An ultrasonic sensor under a wall printer's head box measures the distance to the wall. It needs a holder.

- Sensor: M18 x 1 barrel, 35 g, held by two nuts 24 mm across flats and 4 mm thick. It points at the wall and is set along its own thread.
- Box underside: two M3 threads, 4 mm to the lamp's side of the sensor's axis and 13 mm apart toward the wall.
- The lamp's side is 14.5 mm from the axis. On the other side the box ends after 8 mm.
- The sensor's axis may lie 15 to 30 mm below the box.
- The box moves up and down all day and reverses at 10 m/s². Against an end buffer it stops at up to 110 m/s². Ink mist and stray UV light are about.

The yearly need is 200.

With a sensor of 35 g, even 110 m/s² makes only 4 N, so access and clearance shape this bracket, not strength. It is an angle of 2 mm 5052, laser cut, folded once and anodised black against ink and stray light.

Both legs are 26 mm wide, 13 mm to each side of the axis, which stays 1.5 mm off the lamp. The upright has an 18.3 mm hole for the barrel, with 3.9 mm of metal beside it. The hole's centre is 20 mm from the box. A nut's corners swing at 13.9 mm radius, so they pass 2 mm clear of the bend.

The foot points to the wall, over the barrel, and is 32 mm long overall. Its two 3.4 mm holes sit 4 mm off the middle, over the box's threads. The barrel passes 9 mm below the foot, which leaves room for low screw heads.

The part in CadQuery (millimetres):

```python
"""Lower sensor bracket, drawn upside down: z = 0 lies on the box's underside and z points down, y points to the wall and x away from the lamp. The sensor's axis is at x = 0, the upright's back at y = 0."""

import cadquery as cq

CLEAR = {3: 3.4, 4: 4.5, 5: 5.5, 6: 6.6, 8: 9, 10: 10.5}

COVER_T = 2
SENSOR_RISE = 20
SENSOR_SCREWS = [(-4, 13), (-4, 26)]

holes = [(18, SENSOR_RISE)]

t, rise = COVER_T, holes[-1][1] + holes[-1][0] / 2 + 5

bracket = (
    cq.Workplane("YZ")
    .moveTo(32, 0)
    .lineTo(2 * t, 0)
    .tangentArcPoint((0, 2 * t), relative=False)
    .lineTo(0, rise)
    .lineTo(t, rise)
    .lineTo(t, 2 * t)
    .tangentArcPoint((2 * t, t), relative=False)
    .lineTo(32, t)
    .close()
    .extrude(13, both=True)
)
bracket = bracket.edges("|Z and >Y").fillet(3)
bracket = bracket.edges("|Y and >Z").fillet(6)

bracket = bracket.cut(
    cq.Workplane("XY").pushPoints(SENSOR_SCREWS).circle(CLEAR[3] / 2).extrude(t)
)
for d, z in holes:
    bracket = bracket.cut(
        cq.Workplane("XZ").center(0, z).circle((d + 0.3) / 2).extrude(-t)
    )

result = bracket
```
